Four hubs carry the wheels of a toy car that a child assembles. 40,000 a year.

Datum: the car's centreline, x outward along the axle (mm).
- Axle end: 1.35 across, 1.5 over straight knurls, from x 24 to 28, with a chamfered tip. Inboard of it the axle steps up, from x 24 to 23.8, to a plain shaft 1.5 across. The hub goes on at the factory and stays on.
- Wheel: a stack of card pieces from x 25.4 to 29.6, the innermost 13 across. Each has a four-armed hole, 7.68 over the arms, arms 1.23 wide, core 3.48.
- Cap: 2.4 long, pushed on outside the stack by hand. Its cross-shaped slot is 8.2 over the arms and 1.13 wide, with ribs that leave 0.95 on two arms.
- The car's side, with its studs, reaches x 20.6.
- Loads: up to 41 N upward at the wheel, 50 N inward, 4 mN m torque.
- Dry rooms.

The hub must key the card, back it and grip the axle, so I mould it in ABS as a flange with a four-armed cross.

The 10.4 mm flange supports the card close round its hole. At the flange the cross fills the hole exactly. It narrows by 0.08 mm over the 4.2 mm stack, so the pieces slide on easily and the core releases. Beyond that it runs straight at 1.15 mm for 2.3 mm, to give the cap an even grip, and ends 0.1 mm below the cap's face.

The axle's bore is 1.33 mm, with a long lead-in through a 4 mm boss behind the flange. It ends on a floor at x 28, so pressing home sets the hub's place. Nearly 4 mm of plastic lies beyond that floor. Still, 50 N on the axle's small tip presses the ABS hard, and this needs a test.

The model, in CadQuery:

```python
"""Hub. Its origin lies on the axle at the flange's outer face, x 25.4 from the car's centreline; z points outward."""

import cadquery as cq

WHEEL_PLIES = 6
WHEEL_SEAT_X = 26
AXLE_L = 56
END_D = 1.35
SHAFT_PRESS = 0.02
CROSS_SPAN, CROSS_ARM, CROSS_CORE, CROSS_SUNK = 7.6, 1.15, 3.4, 0.1
CROSS_DRAFT = 0.08  # so much thicker at its root; the cap's seat has none
HUB_D, HUB_RIM, HUB_CONE, HUB_BOSS_D, HUB_BOSS_L = 10.4, 1, 1.6, 4, 2.5
CAP_L = 2.4
CARD = 0.6
HUB_X = WHEEL_SEAT_X - CARD  # a card washer lies between hub and wheel
LEAD_IN = 0.2


def turned(points):
    """A body of revolution about z, from (radius, height) corners."""
    return cq.Workplane("XZ").polyline(points).close().revolve(360, (0, 0, 0), (0, 1, 0))


def bore(d, z0, z1, lead=0.3):
    """A bore along z, with a lead-in at z0."""
    r, mouth = d / 2, z0 + (lead if z1 > z0 else -lead)
    return turned([(0, z0), (r + LEAD_IN, z0), (r, mouth), (r, z1), (0, z1)])


def cross(span, grow=0.0):
    """The four-armed section that keys wheel discs and cap to a hub."""
    c = CROSS_CORE * 0.6
    return (
        cq.Sketch()
        .rect(span, CROSS_ARM + grow)
        .rect(CROSS_ARM + grow, span)
        .circle((CROSS_CORE + grow) / 2)
        .clean()
        .reset()
        .vertices(cq.selectors.BoxSelector((-c, -c, -1), (c, c, 1)))
        .fillet(0.8 - grow / 2)
        .reset()
        .vertices(">X or <X or >Y or <Y")
        .fillet(0.3 + grow / 2)
        .reset()
    )


cap_z = (WHEEL_PLIES + 1) * CARD
cap_seat = cross(CROSS_SPAN)

flange = (
    turned([(0, -HUB_BOSS_L), (HUB_BOSS_D / 2 - 0.1, -HUB_BOSS_L), (HUB_BOSS_D / 2, -HUB_CONE), (HUB_D / 2, -HUB_RIM), (HUB_D / 2, 0), (0, 0)])
    .edges("%CIRCLE and (not >Z)")
    .fillet(0.4)
)
key = (
    cq.Workplane("XY")
    .placeSketch(cross(CROSS_SPAN + CROSS_DRAFT, CROSS_DRAFT), cap_seat.moved(cq.Location((0, 0, cap_z))))
    .loft(ruled=True)
)
cap_key = cq.Workplane("XY", origin=(0, 0, cap_z)).placeSketch(cap_seat).extrude(CAP_L - CROSS_SUNK)

hub = (
    flange.union(key)
    .union(cap_key)
    .faces(">Z")
    .edges()
    .chamfer(0.1)
    .cut(bore(END_D - SHAFT_PRESS, -HUB_BOSS_L, AXLE_L / 2 - HUB_X, lead=HUB_CONE))  # the axle stops on its floor
)

result = hub
```
